We need a rear wing for a hot-rod styled toy tank, 20 a year. Positions are mm forward of the rear axle/above the floor.

It stands on the rear panel, whose top is at 66.8, between side walls 31 apart. The panel's front is at 10.5, and the engine cover starts at 10.7. At each wall the panel has a seat 2.7 wide, open at the top and front, with its rear face at -3.4 and its floor at 58.9. A 4.6 mm pin crosses each seat at 0.5/63.1. Just below the seats turn gears of 27 mm diameter, centred at 13.8/51.1.

Two exhausts, 11.6 across, lie 6.1 either side of the middle at height 71.4, from -5.4 to 6.2; leave them in view. The hull is 43 wide and the tracks are 49 apart. Nothing may stand above 95.

People will pick the toy up by this wing: 2 N, centred at 38. It must come off when the pins are drawn.

Held level by the wing, the toy bends each strut with 1 × 45 = 45 N mm, or 2.6 MPa over 6.3 × 2.6 mm, so looks and printing settle the shape. The wing spans the hull's 43 mm, with a chord of 12.8 and a thickness of 3.1. It is tilted 14° with its zigzag trailing edge high, which brings the top to 84.7.

Two struts, 2.6 thick, drop outside the exhausts with 1 mm to spare and end in tabs that fill the panel's seats. A 4.9 hole in each tab takes the pin, the only fastening. The weight hangs 37.5 ahead of the pin, which lies 3.7 from the seat's edge and so presses the tab with 37.5 / 3.7 = 10 N. The strips above and below the hole, 6.35 apart at their middles, carry 37.5 / 6.35 = 5.9 N each, or 1.8 MPa over the thinner one's 1.25 × 2.6 mm. The tab's underside is cut to pass the gear by 0.5.

It is printed in PLA in fine layers, wing down and struts up. The struts splay out to the wing's tips, so they grow from a broad foot on the bed side. Above it each strut juts 2.5 forward, then leans at only 25° to the bed, and the heel of its tab overhangs by 3.6. All three places need printed supports, which are broken away before the tabs go into their seats.

The part in build123d (millimetres):

```python
"""Spoiler. The top of its wing lies level on Z = 0, with the trailing edge along X and the struts below.
On the toy that edge is 12.8 behind the rear axle and 84.6 above the floor, and the wing slopes down forward by 14 degrees."""

import math
from build123d import *

RUN = 0.3  # turns freely
PIN_D = 4.6
INNER_X = 15.5
DECK_Z = 66.8
HULL_PIN_AT = (0.5, 63.1)
PANEL_BOTTOM = 56.8
PANEL_FRONT = 10.5
PANEL_UNDER = [(0.5, PANEL_BOTTOM), (4.6, 62.2), (PANEL_FRONT, 66)]  # arches over the output gears
WING_EDGE = (-12.8, 84.6)  # top of the trailing edge
WING_TILT = 14
WING = (43, 12.8, 3.1)  # span, chord, thickness
NOTCH_X = 5.2
NOTCH_DEPTH = 1.6
NOTCH_RUN = 2
WING_RIB = (0.9, 0.5, 1.8)  # wide, proud, high; one at each peak of the zigzag
STRUT_T = 2.6
STRUT_KNEE = (-9.5, 76.3)
STRUT_FOOT = (0.5, PANEL_FRONT)
TAB_CORNER = (-3.2, 59)  # rear and bottom of the struts' tabs


def polar(radius, angle, origin=(0, 0)):
    return (origin[0] + radius * math.cos(math.radians(angle)), origin[1] + radius * math.sin(math.radians(angle)))


def bearing(origin, point):
    return math.degrees(math.atan2(point[1] - origin[1], point[0] - origin[0]))


def upward(face):
    return face if face.normal_at().Z > 0 else -face


def outline(*points):
    return upward(Face(Wire.make_polygon(points)))


def under_wing(y, z):
    """A point of the hull's side view, in the spoiler's own."""
    return polar(math.dist(WING_EDGE, (y, z)), bearing(WING_EDGE, (y, z)) + WING_TILT)


span, chord, thick = WING
knee = under_wing(*STRUT_KNEE)
tab_y, tab_z = TAB_CORNER
(low_y, low_z), (high_y, high_z) = PANEL_UNDER[:2]
leg = [(STRUT_KNEE[0] + 1.6, STRUT_KNEE[1] - 2.6), (STRUT_FOOT[0], DECK_Z),
       (tab_y, DECK_Z), TAB_CORNER, (low_y + (high_y - low_y) * (tab_z - low_z) / (high_z - low_z), tab_z), *PANEL_UNDER[1:],  # tab, locked by the hull pin
       (STRUT_FOOT[1], DECK_Z), (STRUT_FOOT[0], STRUT_KNEE[1] - 1.4)]
with BuildPart() as spoiler:
    with BuildSketch(Plane.YZ.offset(INNER_X)):  # strut
        add(outline((knee[0], -thick), knee, *[under_wing(*point) for point in leg], (chord, knee[1] + 1), (chord, -thick)))
        with Locations(under_wing(*HULL_PIN_AT)):
            Circle((PIN_D + RUN) / 2, mode=Mode.SUBTRACT)
    extrude(amount=-STRUT_T)
    with BuildSketch(Plane.XY.offset(-thick)):  # the strut splays out to the wing's tip
        with Locations((span / 2, 0)):
            Rectangle(span / 2 - INNER_X + STRUT_T, chord, align=(Align.MAX, Align.MIN))
    with BuildSketch(Plane.XY.offset(knee[1] + 1)):
        with Locations((INNER_X, knee[0])):
            Rectangle(STRUT_T, chord - knee[0], align=(Align.MAX, Align.MIN))
    loft()
    mirror(about=Plane.YZ)
    Box(span, chord, thick, align=(Align.CENTER, Align.MIN, Align.MAX))
    with BuildSketch(Plane.XZ):  # zigzag in the trailing edge
        with Locations((-NOTCH_X, 0), (NOTCH_X, 0)):
            add(outline((0.3 - NOTCH_X, 0), (0, -NOTCH_DEPTH), (NOTCH_X - 0.3, 0)))
    extrude(amount=chord, dir=(0, NOTCH_RUN, NOTCH_DEPTH), mode=Mode.SUBTRACT)
    with GridLocations(2 * NOTCH_X, 0, 3, 1):
        Box(*WING_RIB, align=(Align.CENTER, Align.MAX, Align.MAX))

result = spoiler.part
```
